- Presses on a carton's lid while a robot swings the carton about.
- Datum: the midpoint between two air cylinders, whose heads lie 72 mm to the left and right. Each head is a block 72 mm long and 28 mm wide, with M5 threads 30 mm before and behind its middle.
- Below: a 2 mm rubber pad, glued on, which must touch the lid with nothing hard beside it.
- The lid reaches from −164 to +130 mm lengthwise and 170 mm to each side. A fixed wall stands at +130.
- Force: 190 N in all. The lid is taped card and dents under a narrow edge.
- It moves up and down by 50 mm for each carton.
- 300 a year.

Spread over 204 × 220 mm, the 190 N press on the card with only 4 kPa. The plate stays inside the lid on every side, and 30 mm off the wall, so that it moves freely.

Its underside must be smooth for the pad, so the four M5 screws are countersunk from below. Their heads need 2.95 mm of depth, and 4 mm plate leaves about 1 mm under them. That is stiff enough too: where the plate stands out 68 mm past the cylinder heads, the pressure bends it by about 0.03 mm.

It is 6061-T6, to keep the moving mass low, laser-cut with 8 mm corners so that no sharp point meets the card. Tumbling finishes it before the pad is glued on.

The part in build123d (millimetres):

```python
"""Hold-down plate.

The midpoint between the two air cylinders lies at x = -206, y = 0, with x lengthwise toward the wall. The underside, which takes the pad, is z = 0.
"""

import math
from collections import namedtuple
from build123d import *

J4_X = 175
STOCK = 3  # left on cast faces for machining
DRAFT = 1
LEAD_IN, CUTTER_R, REAM_STOCK = 0.8, 10, 0.15
CHAMFER_TIP = 2
PITCH = {3: 0.5, 4: 0.7, 5: 0.8, 6: 1, 8: 1.25, 10: 1.5, 12: 1.75, 16: 2, 20: 2.5}
CLEAR = {3: 3.4, 4: 4.5, 5: 5.5, 6: 6.6, 8: 9, 10: 11, 12: 13.5, 16: 17.5}
CORE = {3: 2.5, 4: 3.3, 5: 4.2, 6: 5, 8: 6.8, 10: 8.5, 12: 10.2, 16: 14, 20: 17.5}
WAYS = {"+X": (1, 0, 0), "-X": (-1, 0, 0), "+Y": (0, 1, 0), "-Y": (0, -1, 0), "+Z": (0, 0, 1), "-Z": (0, 0, -1)}
BACK_STOP = 37  # degrees that "+XZ" points above "+X"
WAYS |= {sign + "XZ": tuple(Vector(s, 0, 0).rotate(Axis.Y, -BACK_STOP)) for sign, s in (("+", 1), ("-", -1))}
RIM_ANGLE = 59  # degrees that "+ZX" points above "+X"
WAYS |= {sign + "ZX": tuple(Vector(s, 0, 0).rotate(Axis.Y, -RIM_ANGLE)) for sign, s in (("+", 1), ("-", -1))}
ELBOW_SLANT = 33  # degrees that "+XXZ" points above "+X"
WAYS |= {sign + "XXZ": tuple(Vector(s, 0, 0).rotate(Axis.Y, -ELBOW_SLANT)) for sign, s in (("+", 1), ("-", -1))}


def at(point, way="+Z"):
    """A place whose z points along way."""
    return Plane(point, x_dir=(0, 1, 0) if "X" in way else (1, 0, 0), z_dir=WAYS[way]).location


def along(point, way, t):
    return tuple(Vector(point) + Vector(WAYS[way]) * t)


def polar(r, angle):
    return r * math.cos(math.radians(angle)), r * math.sin(math.radians(angle))


def evenly(count, first=0):
    return [first + 360 * k / count for k in range(count)]


def ring(centre, way, d, angles):
    """Points on a bolt circle."""
    return [tuple((at(centre, way) * Pos(*polar(d / 2, a))).position) for a in angles]


class Hub(tuple):
    """A circle (x, y, r) that an outline wraps round."""


def outline(nodes):
    """A face, counter-clockwise through corners (x, y), rounded corners (x, y, r) and hubs."""
    centres = [Vector(n[0], n[1]) for n in nodes]
    wraps = [n[2] if isinstance(n, Hub) else 0 for n in nodes]
    sides = []
    for k, a in enumerate(centres):
        b, ra, rb = centres[(k + 1) % len(nodes)], wraps[k], wraps[(k + 1) % len(nodes)]
        way = (b - a).normalized().rotate(Axis.Z, math.degrees(math.asin((ra - rb) / (b - a).length)))
        out = Vector(way.Y, -way.X)
        sides.append([a + out * ra, b + out * rb, way])
    for k, n in enumerate(nodes):
        if len(n) > 2 and not wraps[k]:
            back = n[2] * math.tan(math.radians(sides[k - 1][2].get_angle(sides[k][2])) / 2)
            sides[k - 1][1] -= sides[k - 1][2] * back
            sides[k][0] += sides[k][2] * back
    edges = []
    for k, (start, end, _) in enumerate(sides):
        if len(nodes[k]) > 2:
            edges.append(Edge.make_tangent_arc(sides[k - 1][1], sides[k - 1][2], start))
        edges.append(Edge.make_line(start, end))
    return Face(Wire(edges))


def oblong(x0, y0, x1, y1, r=0):
    return outline([(x, y, r) if r else (x, y) for x, y in ((x0, y0), (x1, y0), (x1, y1), (x0, y1))])


def laid(face, axis, level):
    """An outline laid across an axis: it reads (y, z) across X, (x, z) across Y and (x, y) across Z."""
    return {"X": Plane.YZ.offset(level), "Y": Plane.XZ.offset(-level), "Z": Plane.XY.offset(level)}[axis].location * face


def slab(face, axis, low, high, parting=None, edge=0):
    """An outline extruded from low to high; with a parting it has draft from there, and edge rounds its free ends."""
    along = Vector(WAYS["+" + axis])
    with BuildPart() as part:
        if parting is None:
            extrude(laid(face, axis, low), high - low, along)
        for end in (low, high) if parting is not None else ():
            if end != parting:
                start = laid(face, axis, parting)
                start = start if start.normal_at().dot(along) * (end - parting) > 0 else -start
                extrude(start, abs(end - parting), taper=DRAFT)
        if edge:
            ends = [end for end in (low, high) if end != parting]
            fillet([e for e in part.edges() if any(abs(e.position_at(0.3).dot(along) - end) < 1e-4 for end in ends)], edge)
    return part.part


def turned(profile, place=Location()):
    """A body of revolution about z from its section (r, z)."""
    with BuildPart() as part:
        revolve(laid(outline(profile), "Y", 0), Axis.Z)
    return place * part.part


Cut = namedtuple("Cut", "kind way spots d depth cored above edges turn", defaults=(0, 0, (), 0))


def seat(way, spots, d, depth, cored=0):
    """An H7 bore with a lead-in."""
    return Cut("seat", way, spots, d, depth, cored)


def drilled(way, spots, d, depth, above=0):
    return Cut("drill", way, spots, d, depth, 0, above)


def reamed(way, spots, d, depth):
    return Cut("ream", way, spots, d, depth)


def tapped(way, spots, d, depth, above=0):
    return Cut("tap", way, spots, d, depth, 0, above)


def sunk(way, spots, d, depth):
    """A clearance hole for an ISO 10642 countersunk screw."""
    return Cut("sink", way, spots, d, depth)


def pointed(d, depth):
    """The end of a drilled hole, from the axis outward."""
    return [(0, -depth - d / 2 * math.tan(math.radians(20))), (d / 2, -depth)]


def cutters(c):
    """What a machined feature takes away."""
    r, top = c.d / 2, c.above + 0.01
    if c.kind == "flat":
        place = at(c.spots[0], c.way) * Rot(0, 0, c.turn)
        x, y, _ = (place.inverse() * Pos(c.spots[1])).position
        return [place * slab(oblong(min(x, 0), min(y, 0), max(x, 0), max(y, 0), CUTTER_R), "Z", 0, top + 1)]
    if c.kind == "slot":
        place = at(c.spots[0], c.way)
        x, y, _ = (place.inverse() * Pos(c.spots[1])).position
        slot = outline([Hub((0, 0, r)), Hub((x, y, r))])
        return [place * slab(slot, "Z", -c.depth, -LEAD_IN).fuse(Solid.extrude_taper(laid(slot, "Z", -LEAD_IN), (0, 0, 2 * LEAD_IN), -45))]
    if c.kind == "edge":
        vee = outline([(-c.depth - 1, 1), (CHAMFER_TIP - c.depth, -CHAMFER_TIP), (2 * CHAMFER_TIP - c.depth + 1, 1)])
        sections = [Plane(e @ 0, x_dir=(e % 0).cross(Vector(WAYS[c.way])), z_dir=-(e % 0)).location * vee for e in c.edges]
        return [
            Solid.extrude(s, e @ 1 - e @ 0) if e.geom_type == GeomType.LINE else Solid.revolve(s, round(math.degrees(e.length / e.radius), 9), Axis(e.arc_center, WAYS[c.way]))
            for s, e in zip(sections, c.edges)
        ]
    if c.kind == "face":
        section = [(0, 0), (r, 0), (r, top + 1), (0, top + 1)]
    elif c.kind == "pocket":
        section = [(0, -c.depth), (r, -c.depth), (r, top), (0, top)]
    elif c.kind == "seat":
        section = [(0, -c.depth), (r, -c.depth), (r, -LEAD_IN), (r + LEAD_IN, 0), (0, 0)]
    elif c.kind == "mouth":
        section = [(0, -c.depth), (r, -c.depth), (r + c.depth + CHAMFER_TIP, CHAMFER_TIP), (0, CHAMFER_TIP)]
    elif c.kind == "journal":
        section = [(r, -c.depth), (c.cored / 2 + 2, -c.depth), (c.cored / 2 + 2, 1), (r - LEAD_IN, 1), (r - LEAD_IN, 0), (r, -LEAD_IN)]
    elif c.kind == "drill":
        section = [*pointed(c.d, c.depth), (r, top), (0, top)]
    elif c.kind == "ream":
        section = [*pointed(c.d - REAM_STOCK, c.depth), (r, -c.depth), (r, -LEAD_IN), (r + LEAD_IN, 0), (r + LEAD_IN, 1), (0, 1)]
    elif c.kind == "tap":
        section = [*pointed(CORE[c.d], c.depth + 3 * PITCH[c.d]), (CORE[c.d] / 2, -c.depth), (r, -c.depth), (r, top), (0, top)]
    else:
        rim, bore = 1.12 * c.d + 0.1, CLEAR[c.d] / 2
        section = [*pointed(2 * bore, c.depth), (bore, bore - rim), (rim, 0), (0, 0)]
    tool = turned(section)
    return [at(spot, c.way) * tool for spot in c.spots]


def machine(cuts):
    """Cuts the features into the part that is being built."""
    for c in cuts:
        add(cutters(c), mode=Mode.SUBTRACT)


Motor = namedtuple("Motor", "flange thick body length cap cap_length spigot circle screw shaft reach key")
WRIST_MOTOR = Motor(80, 9, 80, 160, 78, 38, 70, 90, 6, 19, 35, 6)
Reducer = namedtuple("Reducer", "d flange spigot rear nose face circle screw count out_circle out_screw out_angles dowel_angle sleeve seal motor_at motor ports face_ring")
WRIST_REDUCER = Reducer(160, 16, 118, 34, 22, 32, 142, 6, 12, 44, 8, evenly(6), 30, 30, 42, 62, WRIST_MOTOR, (0, 16, [0]), 22)


def plate(face, thick, holes=(), cuts=()):
    """A flat piece on z = 0, with cut holes (x, y, d) and drilled features."""
    with BuildPart() as part:
        with BuildSketch():
            add(face)
            for x, y, d in holes:
                with Locations((x, y)):
                    Circle(d / 2, mode=Mode.SUBTRACT)
        extrude(amount=thick)
        machine(cuts)
    return part.part


J4_SEAT = (J4_X, 0, -136)
TOOL_FLANGE_H = 37
TOOL_CIRCLE = 100
TOOL_RECESS = 63
ADAPTER_T = 12
PROFILE = 30
BEAM_TOP = J4_SEAT[2] - WRIST_REDUCER.face - TOOL_FLANGE_H
BEAM_BOTTOM = BEAM_TOP - PROFILE
BEAM_Y = 110
BAR_X = 100
LONG_BRACKET = 60
BRACKET_T = 4
PLATE_T, SIDE_X, SIDE_BOTTOM = 8, (-258, -112), -305
SIDE_IN = BEAM_Y - PROFILE / 2 - PLATE_T
CYLINDER_Z = -282
CYLINDER_FACE = -122
CYLINDER_PITCH = 32.5
STRIPPER_T = 6
STRIPPER_BOTTOM = -540
CARRIAGE_X = (-39, 12)
CARRIAGE_H = 28
CARRIAGE_HOLES = [(0, s * 16, -CARRIAGE_H) for s in (-1, 1)]
CARRIAGE_TOP = BEAM_BOTTOM - CARRIAGE_H
FORK_TOP, FORK_X, FORK_T, FORK_BOTTOM, FORK_HALF, GUSSET_Y = CARRIAGE_TOP - PLATE_T, -58, 12, -470, 120, 80
FORK_BACK, HANGERS, GUSSET_HANGER = FORK_X + FORK_T, (-62, -30, 30, 62), 11
TINES, TINE_T, TINE_TOP, TINE_TIP, TINE_SCREWS, GUSSET_SCREWS = (-108, 0, 108), 12, -608, -310, (-342, -452), (-340, -440)
TINE_BACK, TIE_Z, TIE_T = FORK_BACK + 22, -578, 6
PRESS_X = -206
PRESS_Y = SIDE_IN - 15
PRESS_T = 4
PRESS_SCREWS = [(PRESS_X + s, SIDE_BOTTOM + z) for s, z in ((0, 16), (0, 56))]
PRESS_FACE = oblong(PRESS_X - 104, -110, PRESS_X + 100, 110, 8)
PRESS_HOLES = [(PRESS_X + x, s * PRESS_Y) for s in (-1, 1) for x in (-30, 30)]
SIDE_SCREWS, CROSS_SCREWS = (-246, -150), (CYLINDER_Z - 12, CYLINDER_Z + 14)
ADAPTER_SCREWS = [(sx * BAR_X, sy * 55) for sx in (-1, 1) for sy in (-1, 1)]
VALVE_SCREWS = [(-294, s) for s in (-45, 45)]
VALVE_PLATE_SCREWS = [(x, s * BEAM_Y) for x in (-238, -205) for s in (-1, 1)]
PLATES = {
    "Adapter plate": (
        oblong(-BAR_X - 15, -78, BAR_X + 15, 78, 8), ADAPTER_T, [(0, 0, TOOL_RECESS - 2 * STOCK)],
        [
            seat("+Z", [(0, 0, ADAPTER_T)], TOOL_RECESS, ADAPTER_T + 0.5, TOOL_RECESS - 2 * STOCK),
            drilled("+Z", ring((0, 0, ADAPTER_T), "+Z", TOOL_CIRCLE, evenly(6, 30)), CLEAR[8], ADAPTER_T + 1),
            drilled("+Z", [(*p, ADAPTER_T) for p in ADAPTER_SCREWS], CLEAR[6], ADAPTER_T + 1),
            reamed("+Z", [(TOOL_CIRCLE / 2, 0, ADAPTER_T)], 8, ADAPTER_T + 1),
        ],
    ),
    "Side plate": (
        oblong(SIDE_X[0], SIDE_BOTTOM, SIDE_X[1], BEAM_TOP - 3, 2), PLATE_T, [(-146, -274, 34)],
        [
            drilled("+Z", [(x, BEAM_TOP - PROFILE / 2, PLATE_T) for x in SIDE_SCREWS], CLEAR[6], PLATE_T + 1),
            drilled("+Z", [(*p, PLATE_T) for p in PRESS_SCREWS + [(CYLINDER_FACE + 5, z) for z in CROSS_SCREWS]], CLEAR[5], PLATE_T + 1),
        ],
    ),
    "Cylinder plate": (
        oblong(-SIDE_IN, SIDE_BOTTOM - 2, SIDE_IN, CYLINDER_Z + 28), 10, [(0, CYLINDER_Z, 30.4)],
        [
            drilled("+Z", ring((0, CYLINDER_Z, 10), "+Z", CYLINDER_PITCH * math.sqrt(2), evenly(4, 45)), CLEAR[6], 11),
            *[tapped(way, [along((0, z, 5), way, SIDE_IN) for z in CROSS_SCREWS], 5, 12) for way in ("+X", "-X")],
        ],
    ),
    "Stripper plate": (
        oblong(-138, STRIPPER_BOTTOM, 138, BEAM_BOTTOM, 4), STRIPPER_T,
        [(0, CYLINDER_Z + 2, 34)] + [(y, z, 40) for z in (-330, -430) for y in (-95, 0, 95)] + [(y, z, 40) for z in (-380, -480) for y in (-48, 48)],
        [tapped("+Z", [(s * BEAM_Y, BEAM_BOTTOM - LONG_BRACKET / 2, STRIPPER_T) for s in (-1, 1)], 6, STRIPPER_T + 2)],
    ),
    "Carriage plate": (
        oblong(FORK_X, -133, 26, 133, 3), PLATE_T, [(-24, 0, 40)],
        [
            drilled("+Z", [(x, s * BEAM_Y + b, PLATE_T) for s in (-1, 1) for x in CARRIAGE_X for _, b, _ in CARRIAGE_HOLES], CLEAR[5], PLATE_T + 1),
            drilled("+Z", [(FORK_X + FORK_T / 2, y, PLATE_T) for y in HANGERS] + [(GUSSET_HANGER, s * GUSSET_Y, PLATE_T) for s in (-1, 1)], CLEAR[6], PLATE_T + 1),
        ],
    ),
    "Fork plate": (
        oblong(-FORK_HALF, FORK_BOTTOM, FORK_HALF, FORK_TOP), FORK_T, [(0, CYLINDER_Z, 11)] + [(y, z, 44) for y in (-40, 40) for z in (-345, -420)],
        [
            drilled("+Z", [(y, z, FORK_T) for y in TINES for z in TINE_SCREWS] + [(s * GUSSET_Y, z, FORK_T) for s in (-1, 1) for z in GUSSET_SCREWS], CLEAR[6], FORK_T + 1),
            tapped("+Y", [(y, FORK_TOP, FORK_T / 2) for y in HANGERS], 6, 19),
        ],
    ),
    "Fork gusset": (
        outline([(FORK_BACK, -490), (FORK_BACK + 12, -490, 4), (22, FORK_TOP - 16, 4), (22, FORK_TOP), (FORK_BACK, FORK_TOP)]), FORK_T, [(-18, -304, 36), (-24, -378, 22)],
        [tapped("-X", [(FORK_BACK, z, FORK_T / 2) for z in GUSSET_SCREWS], 6, 15), tapped("+Y", [(GUSSET_HANGER, FORK_TOP, FORK_T / 2)], 6, 19)],
    ),
    "Tine": (
        outline([(TINE_TIP, TINE_TOP - 12), (TINE_BACK, TINE_TOP - 19, 5), (TINE_BACK, -322, 3), (FORK_BACK, -322), (FORK_BACK, TINE_TOP, 6), (TINE_TIP + 20, TINE_TOP), (TINE_TIP, TINE_TOP - 6)]), TINE_T, [],
        [tapped("-X", [(FORK_BACK, z, TINE_T / 2) for z in TINE_SCREWS], 6, 15), tapped("+X", [(TINE_BACK, TIE_Z, TINE_T / 2)], 6, 12)],
    ),
    "Tine bar": (oblong(-FORK_HALF, TIE_Z - 10, FORK_HALF, TIE_Z + 10, 3), TIE_T, [(y, TIE_Z, CLEAR[6]) for y in TINES], []),
    "Hold-down plate": (PRESS_FACE, PRESS_T, [], [sunk("-Z", [(*p, 0) for p in PRESS_HOLES], 5, PRESS_T + 1)]),
    "Valve plate": (
        outline([(-335, -60, 6), (-262, -60, 6), (-252, -124, 4), (-190, -124, 4), (-190, 124, 4), (-252, 124, 4), (-262, 60, 6), (-335, 60, 6)]), BRACKET_T, [(*p, CLEAR[6]) for p in VALVE_PLATE_SCREWS],
        [tapped("+Z", [(*p, BRACKET_T) for p in VALVE_SCREWS], 4, BRACKET_T + 2)],
    ),
}

result = plate(*PLATES['Hold-down plate'])
```
